Axle for the knee of a leg prosthesis. It is fixed in the moving head and turns in the shin. Distances are from the middle of the knee.

- Head: a 12 mm bore, 14.6 mm to each side. A cone-point M5 screw enters at the middle, square to the axis, and must fix the shaft both ways.
- Shin: PTFE-lined bushes, 12 mm bore, from 18.7 to 26.7 mm on each side, with rubber lip seals just inside them.
- One bush takes up to 5.6 kN in the strength test.
- The far end carries a brass cup with a magnet, 8 mm across and 3.5 mm deep, flush at 26.7 mm. A sensor reads it from 28.7 mm.
- For service the shaft must come out at the near end, which lies in a recess, and go back at the same angle.
- Sweat may reach it. 600 a year.

Bushes and lip seals need a hard, smooth surface that resists rust, so the shaft is 420 stainless: turned, hardened and ground to 11.97 mm.

The head grips it out to 14.6 mm and the bush's middle lies at 22.7, a lever of 8.1 mm. So 5.6 kN gives 45 N m, and 45,000 / 168 mm³ = 270 MPa, far below the yield of the hardened steel.

The shaft is 53.4 mm long and ends level with both bushes. A 90 degree cone, 4.5 mm across, takes the set screw's point at the middle. It fixes angle and position together, which a flat would not.

The far end has an 8.1 mm pocket, 3.5 mm deep, for the magnet's cup and its glue. In the near end an M5 thread lets a screw draw the shaft out. A 1.5 mm slot across that end lies in line with the cone, so the fitter can turn the shaft to its seat without seeing it, at the second try at worst.

CAD program (CadQuery, mm):

```python
"""Knee shaft. The set screw's cone centres it. The slot at its near end points to the seat, and the thread there draws it out."""

import cadquery as cq

EDGE = 0.4  # lead-in of bores and shaft ends
PLAY = 0.03  # running fits, off the shaft
BOND = 0.1  # epoxy gap of round seats, on the diameter
SHAFT_D, SHAFT_HALF, SHAFT_SEAT_D, SHAFT_SLOT = 12, 26.7, 4.5, 1.5
MAGNET_CUP_D = 8
MAGNET_CUP_HEIGHT = 3.5
THREAD, PITCH, TAPPED = 5, 0.8, 8

shaft = (
    cq.Workplane("XY")
    .cylinder(2 * SHAFT_HALF, (SHAFT_D - PLAY) / 2)
    .edges("%CIRCLE")
    .chamfer(EDGE)
)

# Cup pocket
shaft = shaft.faces(">Z").workplane().hole(MAGNET_CUP_D + BOND, MAGNET_CUP_HEIGHT)

# A tapped hole; its drill goes two pitches further. Threads stand at their major diameter.
shaft = shaft.faces("<Z").workplane().hole(THREAD - PITCH, TAPPED + 2 * PITCH)
shaft = shaft.faces("<Z").workplane().hole(THREAD, TAPPED)

# A cone of 90 degrees, SHAFT_SEAT_D across
seat = cq.Solid.makeCone(
    SHAFT_SEAT_D / 2, 0, SHAFT_SEAT_D / 2, pnt=cq.Vector(SHAFT_D / 2, 0, 0), dir=cq.Vector(-1, 0, 0)
)
slot = cq.Workplane("XY", origin=(0, 0, -SHAFT_HALF)).box(
    SHAFT_D, SHAFT_SLOT, 1, centered=(True, True, False)
)

result = shaft.cut(cq.Workplane(obj=seat)).cut(slot)
```
